Behind the ear, a spectacle temple ends in a bent steel wire, 1.3 mm thick, that needs a smooth black cover. From the rear face of a 3.3 mm ferrule, the wire runs 13 mm straight, bows 9° at 250 mm radius, runs 14.5 mm, bends 41° at 14 mm radius and goes on for 29 mm, all in one plane. The cover rests on the ear and presses lightly on the head behind it, in sweat and sun cream. It mustn't slip or turn on the wire. The shop's moulds can't core a long, thin bore. Make 200,000 a year.

A bore of more than 100 mm at 1.3 mm across is out of the shop's reach, so the cover is moulded round the wire after it is bent. That also grips the wire, and the bends stop the cover from turning or sliding. PA6 is tough, takes black well and stands up to sweat.

The shank is 2.8 mm across, which leaves 0.75 mm of plastic round the wire and stays inside the 3.3 mm ferrule. Pins in the mould keep the wire centred.

The whole shape lies about the plane of the bends, so the mould parts there. Edges are rounded by 1.35 mm, which makes the shank almost round. The end widens to a 6 mm paddle, still 2.8 mm thick, to spread the pressure on the head. It ends 8 mm beyond the wire, so the wire's end stays well covered.

CAD program (FreeCAD, mm):

```python
"""Tip."""

from math import atan2, cos, sin
import FreeCAD as App
import Part
from FreeCAD import Vector

CORE_D = 1.3
CORE_IN = 4.2
CORE_TAIL = 29
TIP_D, TIP_EDGE, PADDLE_D, PADDLE_L = 2.8, 1.35, 6, 15
TIP_RUN, TIP_REACH, TAIL = 13, 14.5, 34
BOW, BOW_R, EAR, EAR_R = 9, 250, 41, 14
TIP_MOVES = [TIP_RUN, (BOW, BOW_R), TIP_REACH, (EAR, EAR_R)]
CORE_MOVES = [CORE_IN + TIP_RUN, *TIP_MOVES[1:], CORE_TAIL]


def path_frames(moves, start=0):
    """Frames along a path from (0, start) along +Y: a number goes straight on, (angle, radius) bends toward +X."""
    frames = [App.Placement(Vector(0, start, 0), App.Rotation())]
    for move in moves:
        if isinstance(move, tuple):
            angle, radius = move
            turn = App.Rotation(Vector(0, 0, 1), -angle)
            step = App.Placement(Vector(0, 0, 0), turn, Vector(radius, 0, 0))
        else:
            step = App.Placement(Vector(0, move, 0), App.Rotation())
        frames.append(frames[-1] * step)
    return frames


def point(frame, x=0, y=0):
    """The place in XY of a point given in a frame."""
    return frame.multVec(Vector(x, y, 0))


def draw(points):
    """Edges through points, by turns straight and in a tangent arc."""
    edges = []
    for i, (a, b) in enumerate(zip(points, points[1:])):
        if i % 2:
            # The middle of the arc lies halfway in angle between the tangent and the chord
            along = (a - points[i - 1]).normalize() + (b - a).normalize()
            middle = a + along * ((b - a).Length / along.dot(along))
            edges.append(Part.Arc(a, middle, b).toShape())
        else:
            edges.append(Part.LineSegment(a, b).toShape())
    return edges


def make_core():
    path = Part.Wire(draw([point(frame) for frame in path_frames(CORE_MOVES, -CORE_IN)]))
    profile = Part.Wire([Part.makeCircle(CORE_D / 2, Vector(0, -CORE_IN, 0), Vector(0, 1, 0))])
    return path.makePipeShell([profile], True, False)


# Moulded round the bent core, which pins centre in the mould, rather than pushed on straight and then bent
shank, core = path_frames([*TIP_MOVES, TAIL - PADDLE_L]), make_core()
left = [point(frame, -TIP_D / 2) for frame in shank]
right = [point(frame, TIP_D / 2) for frame in shank]

# The paddle flares from the shank in arcs that run smoothly into its round end
spread = 2 * atan2((PADDLE_D - TIP_D) / 2, PADDLE_L)
flare_x, flare_y = PADDLE_D / 2 * cos(spread), PADDLE_L - PADDLE_D / 2 * sin(spread)
paddle_left = point(shank[-1], -flare_x, flare_y)
paddle_end = point(shank[-1], 0, PADDLE_L + PADDLE_D / 2)
paddle_right = point(shank[-1], flare_x, flare_y)

outline = draw([*left, paddle_left])
outline.append(Part.Arc(paddle_left, paddle_end, paddle_right).toShape())
outline += reversed(draw([*right, paddle_right]))
outline.append(Part.LineSegment(right[0], left[0]).toShape())

face = Part.Face(Part.Wire(outline)).translated(Vector(0, 0, -TIP_D / 2))
tip = face.extrude(Vector(0, 0, TIP_D))

# Round the top and bottom edges, except at the open end
rims = [e for e in tip.Edges if abs(e.CenterOfMass.z) > TIP_D / 4 and e.CenterOfMass.y > 0.01]
tip = tip.makeFillet(TIP_EDGE, rims).cut(core)

result = tip
Part.show(result)
```
